Between a drone's firewall and its front cowl we need a fairing that lets hot air out and blends into the wing; 150 a year. Take the firewall's front face and the crankshaft's axis as datum. The wing's nose is cut away 78 mm to either side, and the fairing must run out over the leading edge beyond that. The front cowl, 2 mm thick and about 100 mm wide there, begins 71 mm ahead and must come off for service. An air-cooled cylinder, 66 mm wide and 88 mm long, stands 98 mm ahead, leaning 12 degrees to the left. On the firewall lie two engine plates, 18 x 48 mm, 25 mm either side of the axis and leaning with the engine. A throttle rod (x 12, z -19.5), a fuel tube (0, 15) and a sensor lead (-4, -9) come through holes of 7 to 9 mm. It sees engine heat, vibration, petrol and rain.

This piece joins a flat wall, a swept leading edge and a round cowl. A formed shell would need its foot, lip and bosses added, so I print it whole in PA12 and paint it against petrol.

The wall is mostly 2 mm and the foot on the firewall 3 mm, held by four countersunk screws. The foot is cut out round both engine plates and the three lines, with 0.8 mm of play, so the engine bolts to the firewall and never to plastic. The sides flare to 198 mm and keep 0.4 mm from the wing's skin.

A 12 mm lip slips into the front cowl with 0.4 mm of clearance at its front edge and along the belly; in the flanks, where the cowl widens and the lip runs straight, the gap grows to about 4 mm at the joint. Five bosses take its screws, three at the belly and two high in the flanks. The opening for the cylinder leaves 4 mm at its sides and behind it. Behind it a slanting window of about 30 cm² lets the cooling air out above, and the same cut opens the lower face.

The part in CadQuery (millimetres):

```python
"""Cowl base. Screwed to the firewall, it flares out over the leading edge.

x points to the right, y forward and z up. The firewall's front face lies at y = 790, and the crankshaft's axis at x = 0, z = 0.
"""

import math
import cadquery as cq

LEFT, RIGHT, TOP, BELLY = -1, 1, 1, -1
HALF_SPAN = 1000
ROOT_LE, ROOT_TE = 875, 45  # leading and trailing edge on the centre line
TIP_LE, TIP_TE = 444, 186
UPPER_POLES = ((0, 0), (0, 4.6), (11, 10), (33, 8.4), (48, 5.2), (60, 4))
LOWER_POLES = ((0, 0), (0, 3.2), (10, 4.8), (30, 4.4), (50, 5), (60, 4))
POLE_SHIFTS = ((1.1, 0), (1.1, 0.5), (0.3, 1), (0, 1), (0, 1), (0, 1))  # aft and inward, for each millimetre of wall
SKIN = 0.8
SKIN_END = 996
NOTCH_HALF = 78  # the nose is cut back to the firewall under the cowl
TRIM_R = 3.5  # routed inside corners
PLAY = 0.2  # keeps the window clear of the foot
FIREWALL_Y = 790
CLEAR_M3 = 3.4
PILOT_D = 2.3
CYLINDER_Y, CYLINDER_LEAN = 888, 12
CASE_D = 49
MOUNT_PITCH = (50, 30)
MOUNT_PLATE_W = 18
BLOCK_W = 66
THROTTLE_Z = -19.5
LINK_HOLE, FUEL_HOLE, SENSOR_HOLE = (12, THROTTLE_Z, 7), (0, 15, 8.1), (-4, -9, 9)  # in the firewall: x, z, diameter; each is sealed
COWL_ROWS = ((954.5, 39, -39, 39, 2, 2), (935, 43, -43, 44, 2.4, 2.9), (900, 46, -47, 47, 3, 3.4), (872, 46, -47, 48, 3.2, 3.2), (859, 51, -47, 49, 2.8, 2.8), (850, 67, -45, 50, 2, 2),
             (840, 90, -42, 51, 1.65, 1.65), (828, 118, -40, 52, 1.6, 1.55), (808, 164, -38, 53, 1.7, 1.55), (783, 222, -37, 55, 1.9, 1.6))
COWL_WALL, COWL_FOOT, COWL_PLAY, FOOT_PLAY = 2, 3, 0.4, 0.8
COWL_REAR_HALF, COWL_REAR_R, COWL_TIP = 79, 16, (99, 836)
COWL_SLOT_Y, COWL_SLOT_GAP = (840, 940), 4
COWL_SPLIT, COWL_LIP, COWL_LIP_SCREWS = 861, 12, (-3, 0, 3)  # the nose slides over a lip of the base; screws in 32nds of a turn from the belly
LIP_BOSS = (7, 6.5)  # diameter and height
FLANK_SCREW_AT = (38.5, 873.5, 13)
FLANK_SCREW_LEAN = 6
FLANK_BOSS_L = 12
COWL_WINDOW, COWL_WINDOW_Z, COWL_WINDOW_LEAN = ((-52, FIREWALL_Y + COWL_FOOT), (8, FIREWALL_Y + COWL_FOOT), (8, 831), (-36, 852), (-52, 838)), 52, 22
COWL_SCREWS = ((-12, 32), (12, 32), (-3, -21), (33, -21.5))  # x and z on the firewall
TE_SWEEP = math.atan2(TIP_TE - ROOT_TE, HALF_SPAN)
LE_SWEEP = math.atan2(ROOT_LE - TIP_LE, HALF_SPAN)


def leading(x):
    return ROOT_LE - x * math.tan(LE_SWEEP)


def trailing(x):
    return ROOT_TE + x * math.tan(TE_SWEEP)


def poles(x, face, inset):
    """Poles (y, z) of the section's curve on the top or the belly, inset below the outer surface."""
    scale = (leading(x) - trailing(x)) / 100
    return [(leading(x) - back * scale - inset * aft, face * (high * scale + SKIN * (high > 0) - inset * inward))
            for (back, high), (aft, inward) in zip(UPPER_POLES if face == TOP else LOWER_POLES, POLE_SHIFTS)]


def tail(x, face, inset):
    return trailing(x), face * (SKIN - inset)


def wing(inset):
    """The wing as one solid, inset below its outer surface."""
    sections = []
    for x in (-SKIN_END, 0, SKIN_END):
        edges, tails = [], []
        for face in (TOP, BELLY):
            points = [cq.Vector(x, *p) for p in (*poles(abs(x), face, inset), tail(abs(x), face, inset))]
            edges += [cq.Edge.makeBezier(points[:-1]), cq.Edge.makeLine(*points[-2:])]
            tails.append(points[-1])
        sections.append(cq.Wire.assembleEdges(edges + [cq.Edge.makeLine(*tails)]))
    return cq.Solid.makeLoft(sections, True)


ENGINE = cq.Location((0, CYLINDER_Y, 0), (0, -CYLINDER_LEAN, 0))


def mirrored(corners):
    return [(-x, y) for x, y in corners[::-1]]


def spread(start, end, count):
    return [start + (end - start) * k / count for k in range(count + 1)]


def eased(rows, count):
    """Rows at even steps, on curves that pass through the given ones and never overshoot them."""
    steps = [math.hypot(b[0] - a[0], (b[1] - a[1]) / 2) for a, b in zip(rows, rows[1:])]
    rates = [[(v - u) / h for u, v in zip(a, b)] for a, b, h in zip(rows, rows[1:], steps)]
    slopes = [rates[0], *([2 * p * q / (p + q) if p * q > 0 else 0 for p, q in zip(a, b)] for a, b in zip(rates, rates[1:])), rates[-1]]
    found = []
    for s in spread(0, sum(steps), count):
        k = 0
        while k < len(steps) - 1 and s > steps[k]:
            s, k = s - steps[k], k + 1
        t, h = s / steps[k], steps[k]
        found.append([(1 + 2 * t) * (1 - t) ** 2 * a + t * (1 - t) ** 2 * h * p + t * t * (3 - 2 * t) * b + t * t * (t - 1) * h * q for a, b, p, q in zip(rows[k], rows[k + 1], slopes[k], slopes[k + 1])])
    return found


def cowl_points(wall):
    """Rings of points on the cowl's outer surface, or a wall inside it; each begins at the belly."""
    rows, rings = eased(COWL_ROWS, 26), []
    for k, (y, half, low, high, full_low, full_high) in enumerate(rows):
        before, after = rows[max(k - 1, 0)], rows[min(k + 1, len(rows) - 1)]
        half -= wall * math.hypot(1, (after[1] - before[1]) / (after[0] - before[0]))
        rings.append([])
        for turn in spread(-math.pi / 2, 1.5 * math.pi, 32)[:-1]:
            c, s = math.cos(turn), math.sin(turn)
            reach, full = (high - wall, full_high) if s > 0 else (-low - wall, full_low)
            swell = (abs(c) ** full + abs(s) ** full) ** (-1 / full)
            rings[-1].append(cq.Vector(half * c * swell, y + (wall if k == 0 else 0), reach * s * swell))
    return rings


def cowl_body(wall):
    """The cowl's outer body, or with a wall the room inside it."""
    return cq.Solid.makeLoft([
        cq.Wire.assembleEdges([cq.Edge.makeSpline(points, periodic=True, parameters=list(range(len(points) + 1)))])
        for points in cowl_points(wall)
    ])


def cylinder_way():
    """The cylinder stands out of the cowl here."""
    way = (
        cq.Workplane("XY", origin=(0, sum(COWL_SLOT_Y) / 2 - CYLINDER_Y, CASE_D / 3))
        .rect(BLOCK_W + 2 * COWL_SLOT_GAP, COWL_SLOT_Y[1] - COWL_SLOT_Y[0])
        .extrude(60)
        .edges("|Z")
        .fillet(3)
    )
    return cq.Workplane(obj=way.val().moved(ENGINE))


def lip_screw_seats():
    """On the outer surface of the cowl's nose, z pointing out."""
    rings = cowl_points(0)
    k = min(range(len(rings)), key=lambda i: abs(rings[i][0].y - COWL_SPLIT - COWL_LIP / 2))
    return [cq.Plane(rings[k][j], normal=(rings[k - 1][j] - rings[k + 1][j]).cross(rings[k][j + 1] - rings[k][j - 1])) for j in COWL_LIP_SCREWS]


def flank_screw_seats():
    """Where the nose's lugs lie on the base's bosses: z points forward and a little inward."""
    x, y, z = FLANK_SCREW_AT
    lean = math.radians(FLANK_SCREW_LEAN)
    return [cq.Plane(cq.Vector(side * x, y, z), normal=cq.Vector(-side * math.sin(lean), math.cos(lean), 0)) for side in (LEFT, RIGHT)]


far = 2 * ROOT_LE
inside = cq.Workplane(obj=cowl_body(COWL_WALL)).intersect(
    cq.Workplane("XY", origin=(0, FIREWALL_Y + COWL_FOOT, 0))
    .box(2 * (NOTCH_HALF - COWL_PLAY - COWL_WALL), COWL_SPLIT - COWL_FOOT - FIREWALL_Y - COWL_WALL, 200, centered=(True, False, True))
)
notch = (
    cq.Workplane("XY", origin=(0, FIREWALL_Y, -100))
    .box(2 * (NOTCH_HALF - COWL_PLAY), far, 200, centered=(True, False, False))
    .edges("|Z")
    .fillet(TRIM_R)
)
nose = cq.Workplane(obj=wing(-COWL_PLAY)).cut(notch)

right = [(COWL_REAR_HALF, FIREWALL_Y), COWL_TIP, (COWL_TIP[0], COWL_SPLIT)]
plan = (
    cq.Workplane("XY", origin=(0, 0, -100))
    .polyline(right + mirrored(right))
    .close()
    .extrude(200)
    .edges("|Z")
    .edges("<Y")
    .fillet(COWL_REAR_R)
)
part = cq.Workplane(obj=cowl_body(0)).intersect(plan).cut(nose).cut(inside)

lip_end = cq.Face.makePlane(400, 400, cq.Vector(0, COWL_SPLIT + COWL_LIP, 0), cq.Vector(0, -1, 0))
lip = cowl_body(COWL_WALL + COWL_PLAY).intersect(lip_end).Faces()[0]
middle = lip.Center()
opening = lip.translate(middle * -1).scale(0.92).translate(middle)
part = part.union(cq.Workplane(obj=cq.Solid.extrudeLinear(lip, cq.Vector(0, -COWL_LIP, 0))))
part = part.cut(cq.Workplane(obj=cq.Solid.extrudeLinear(opening, cq.Vector(0, -COWL_LIP - COWL_WALL, 0))))

for seat in lip_screw_seats():
    part = part.union(cq.Workplane(seat).workplane(offset=-2 * COWL_WALL).circle(LIP_BOSS[0] / 2).extrude(-LIP_BOSS[1]))
for seat in lip_screw_seats():
    part = part.cut(cq.Workplane(seat).circle(PILOT_D / 2).extrude(-2 * COWL_LIP))
part = part.cut(cylinder_way())
for seat in flank_screw_seats():
    part = part.union(cq.Workplane(seat).circle(LIP_BOSS[0] / 2).extrude(-FLANK_BOSS_L))
    part = part.cut(cq.Workplane(seat).circle(PILOT_D / 2).extrude(-(FLANK_BOSS_L - COWL_WALL)))

# cooling air leaves through both faces
slant = cq.Vector(math.sin(math.radians(COWL_WINDOW_LEAN)), 0, math.cos(math.radians(COWL_WINDOW_LEAN))) * 150
window = cq.Wire.makePolygon([cq.Vector(x, y + PLAY, COWL_WINDOW_Z) - slant for x, y in COWL_WINDOW], close=True)
part = part.cut(cq.Workplane(obj=cq.Solid.extrudeLinear(cq.Face.makeFromWires(window), slant * 2)))

# ways through the foot
lean = math.radians(CYLINDER_LEAN)
ways = (
    cq.Workplane("XZ", origin=(0, FIREWALL_Y, 0))
    .pushPoints([(side * MOUNT_PITCH[0] / 2 * math.cos(lean), side * MOUNT_PITCH[0] / 2 * math.sin(lean)) for side in (LEFT, RIGHT)])
    .slot2D(MOUNT_PITCH[1] + MOUNT_PLATE_W + FOOT_PLAY, MOUNT_PLATE_W + FOOT_PLAY, 90 + CYLINDER_LEAN)
)
for x, z, d in (LINK_HOLE, FUEL_HOLE, SENSOR_HOLE):
    ways = ways.moveTo(x, z).circle((d + FOOT_PLAY) / 2)
part = part.cut(ways.extrude(-COWL_FOOT))
part = (
    part.copyWorkplane(cq.Workplane("ZX", origin=(0, FIREWALL_Y + COWL_FOOT, 0)))
    .pushPoints([(z, x) for x, z in COWL_SCREWS])
    .cskHole(CLEAR_M3, 2 * 3.05, 90, COWL_FOOT)
)

result = part
```
